- The part holds one end of a flexible conduit, with two cables in it, that follows a robot's wrist as it swings ±125°.
- Datum: on a machined pad of the forearm, midway between two M6 threads. X runs back along the forearm, Y up, Z out from the pad.
- Threads: at Y = 13 and Y = -13. The pad's machined face is 25.6 along X and 49.6 along Y.
- Conduit fitting: M25x1.5, axis along X at Y = 52, Z = 36. Its seat faces forward at X = 41. Body and lock nut are both 30 across flats.
- Load: the conduit pushes and pulls along X, up to 30 N, at every wrist movement.
- Oil mist and dust; knocks in transport.
- 500 pieces a year.

The fitting's seat stands square to the pad, so one bend joins the two. The bracket is laser-cut from 2 mm DC01, bent once with a 2 mm inner radius, and powder-coated black.

The foot is 44 mm wide and 56 mm long, with two 6.6 mm holes. It runs back past the pad to a leg whose front face lies at X = 41 mm. From the leg an arm 40 mm high reaches out to Y = 72 mm and carries a 25.4 mm hole for the fitting. That leaves 7.3 mm of metal round the hole, and the nut, 34.6 mm over its corners, lies fully on the arm. The body passes the edge of the foot by more than 12 mm. The leg itself runs on to Z = 90 mm.

30 N at 36 mm height and 52 mm to the side bends the leg at its root with 1080 Nmm and twists it with 1560 Nmm. Over 44 x 2 mm that is 37 MPa of bending and 27 MPa of shear, together 59 MPa. The load reverses at every wrist movement, so the measure is fatigue, not the yield of at least 140 MPa. DC01, with a tensile strength of at least 270 MPa, bears about 0.4 x 270 = 108 MPa of reversed bending. The leg holds, with a factor of 1.8 left for its laser-cut edges and the inner corner under the arm.

The part in build123d (millimetres):

```python
"""Lead bracket. Its origin lies at X = 43, Y = 0, Z = 0 of the brief's datum, and its axes run the same way.
LEAD_PAD and LEAD_OUTLET are given in the forearm's own coordinates; only the distances between them count here."""

import math
from dataclasses import dataclass
from build123d import *

UP = (0, 0, 1)
FAR = (0, 1, 0)
NEAR = (0, -1, 0)
REAR = (1, 0, 0)
FRONT = (-1, 0, 0)
METRIC = {3: (0.5, 3.4, 5.5, 2.5), 4: (0.7, 4.5, 7, 3), 5: (0.8, 5.5, 8.5, 4), 6: (1, 6.6, 10, 5), 8: (1.25, 9, 13, 6),
          10: (1.5, 11, 16, 8), 12: (1.75, 13.5, 18, 10), 16: (2, 17.5, 24, 14)}
TAP_DRILL = {3: 2.5, 4: 3.3, 5: 4.2, 6: 5, 8: 6.8, 10: 8.5, 12: 10.2, 16: 14}
POINT = 140


def looking(way, x=0, y=0, z=0, across=None):
    """A plane through x, y, z that looks that way."""
    return Plane((x, y, z), x_dir=across or ((0, way[0], 0) if way[0] else REAR), z_dir=way)


def flipped(plane):
    return Plane(plane.origin, x_dir=plane.x_dir, z_dir=-plane.z_dir)


def corners(wide, high):
    return tuple((a * wide / 2, b * high / 2) for a, b in ((1, 1), (-1, 1), (-1, -1), (1, -1)))


def outline(*points):
    """A face through (u, v) corners; a third number rounds that corner."""
    shape = Face(Wire.make_polygon([p[:2] for p in points]))
    for u, v, radius in (p for p in points if len(p) == 3):
        shape = shape.fillet_2d(radius, [min(shape.vertices(), key=lambda c: math.hypot(c.X - u, c.Y - v))])
    return shape


def disc(d, u=0, v=0):
    return Face(Wire.make_circle(d / 2, Plane((u, v, 0))))


def panel(wide, high, radius=0, u=0, v=0):
    return outline(*[(u + a, v + b, radius) if radius else (u + a, v + b) for a, b in corners(wide, high)])


def pad(plane, shape, z0, z1, draft=0, mode=Mode.ADD):
    """Extrudes a sketch from z0 to z1 over a plane; with draft it narrows toward z1."""
    start = plane.offset(z0)
    if z1 < z0:
        start, shape = flipped(start), shape.mirror(Plane.XZ)
    sketch = shape if shape.normal_at().Z > 0 else -shape
    add(extrude(sketch, abs(z1 - z0), taper=draft, mode=Mode.PRIVATE).moved(start.location), mode=mode)


def bores(plane, spots, *profile):
    """A revolved profile at each spot."""
    tool = Solid.revolve(Plane.XZ * outline(*profile), 360, Axis.Z)
    return [tool.moved(plane.location * Pos(*spot)) for spot in spots]


@dataclass(frozen=True)
class Holes:
    """Drilled, tapped, reamed or flat-bottomed holes."""
    name: str
    plane: Plane
    spots: tuple
    d: float
    depth: float
    kind: str = "drill"
    through: bool = False
    fine: float = 0  # pitch of a fine thread
    above: float = 0  # metal over the plane
    passage: float = 0  # depth of the drilling, where it runs on past the thread
    angle: float = POINT

    @property
    def pitch(self):
        return self.fine or METRIC[self.d][0]

    @property
    def drill(self):
        if self.kind == "tap":
            return self.d - self.fine if self.fine else TAP_DRILL[self.d]
        return round(self.d - 0.2, 1) if self.kind == "ream" else self.d

    @property
    def drilled(self):
        """Depth of the drill's full diameter."""
        if self.through:
            return self.depth + (2 if self.kind == "ream" else 0.5)
        return self.passage or self.depth + (3 * self.pitch if self.kind == "tap" else 2 if self.kind == "ream" else 0)

    @property
    def point(self):
        return 0 if self.kind == "flat" else self.drill / 2 / math.tan(math.radians(self.angle / 2))

    def cuts(self):
        r, core = self.d / 2, self.drill / 2
        if self.through or r == core:
            wall = [(r, -self.drilled)]
        else:
            wall = [(core, -self.drilled), (core, -self.depth), (r, -self.depth)]
        return bores(self.plane, self.spots, (0, -self.drilled - self.point), *wall, (r, self.above), (0, self.above))

    def threads(self):
        ends = [[list(self.plane.from_local_coords((*s, z))) for z in (0, -self.depth)] for s in self.spots]
        return [{"male": False, "d": self.d, "pitch": self.pitch, "from": a, "to": b} for a, b in ends]


@dataclass(frozen=True)
class Screws:
    """A set of socket screws. The plane lies under their heads; grip is what they clamp."""
    name: str
    size: int
    length: int
    plane: Plane
    spots: tuple
    grip: float

    def on(self, plane):
        return Screws(self.name, self.size, self.length, plane, self.spots, self.grip)

    def clear(self, thick=None, above=0):
        return Holes(self.name, self.plane, self.spots, METRIC[self.size][1], thick or self.grip, through=True, above=above)

    def clear_from_behind(self):
        return Holes(self.name, flipped(self.plane.offset(-self.grip)), tuple((u, -v) for u, v in self.spots), METRIC[self.size][1], self.grip, through=True)

    def sunk(self, deep):
        return Holes(self.name + " counterbores", self.plane.offset(deep), self.spots, math.ceil(METRIC[self.size][2] + 1), deep, "flat")

    def tapped(self, through=0):
        deep = through or math.ceil(self.length - self.grip + 1.6 * METRIC[self.size][0])
        return Holes(self.name, self.plane.offset(-self.grip), self.spots, self.size, deep, "tap", through=bool(through))

    def places(self, link=Location()):
        return [link * self.plane.location * Pos(*spot) for spot in self.spots]


LEAD_GLAND = (25, 1.5, 11, 17)
BRACKET_SHEET = 2
LEAD_PAD = looking(NEAR, -912, 45)
LEAD_SCREWS = Screws("lead bracket screws", 6, 12, LEAD_PAD.offset(BRACKET_SHEET), ((0, -13), (0, 13)), BRACKET_SHEET)
LEAD_LEG = 43  # from the screws to the bracket's leg
LEAD_OUTLET = looking(FRONT, LEAD_PAD.origin.X + LEAD_LEG - BRACKET_SHEET, 9, 52)  # the gland in that leg, where the conduit to the wrist starts
XY = Plane.XY


def pierced(shape, *holes):
    """A flat sketch less (diameter, spots) holes."""
    return Face(shape.outer_wire(), [disc(d, *spot).outer_wire() for d, spots in holes for spot in spots])


@dataclass(frozen=True)
class Angle:
    """A bracket with one bend along y, inner radius = thickness. Its foot lies on z = 0 toward -x, its leg's outer face is x = 0."""
    thick: float
    foot: float  # outside lengths
    leg: float
    bend: tuple  # y from, y to
    leg_corners: tuple  # (z, y, radius), from the bend's first end round to its second
    foot_holes: tuple  # (diameter, spots), with spots as (x, y)
    leg_holes: tuple  # with spots as (z, y)

    def foot_corners(self):
        return (-self.foot, self.bend[0], 4), (-self.foot, self.bend[1], 4)


LEAD_BRACKET = Angle(BRACKET_SHEET, LEAD_LEG + 13, 90, (-22, 22), ((90, -22, 4), (90, 30, 4), (56, 30, 6), (56, 72, 16), (16, 72, 16), (16, 22, 4)),
                     ((METRIC[6][1], [(u - LEAD_LEG, v) for u, v in LEAD_SCREWS.spots]),), ((LEAD_GLAND[0] + 0.4, [(LEAD_PAD.origin.Y - LEAD_OUTLET.origin.Y, LEAD_OUTLET.origin.Z)]),))
a = LEAD_BRACKET

t, (y0, y1) = a.thick, a.bend
with BuildPart() as bracket:
    pad(XY, pierced(outline((-2 * t, y0), *a.foot_corners(), (-2 * t, y1)), *a.foot_holes), 0, t)
    pad(looking(FRONT, across=UP), pierced(outline((2 * t, y0), *a.leg_corners, (2 * t, y1)), *a.leg_holes), 0, t)
    revolve(Plane.XY * panel(t, y1 - y0, 0, 1.5 * t, (y0 + y1) / 2).moved(Pos(-2 * t, 0, 2 * t)), Axis((-2 * t, 0, 2 * t), FAR), 90)

result = bracket.part
```
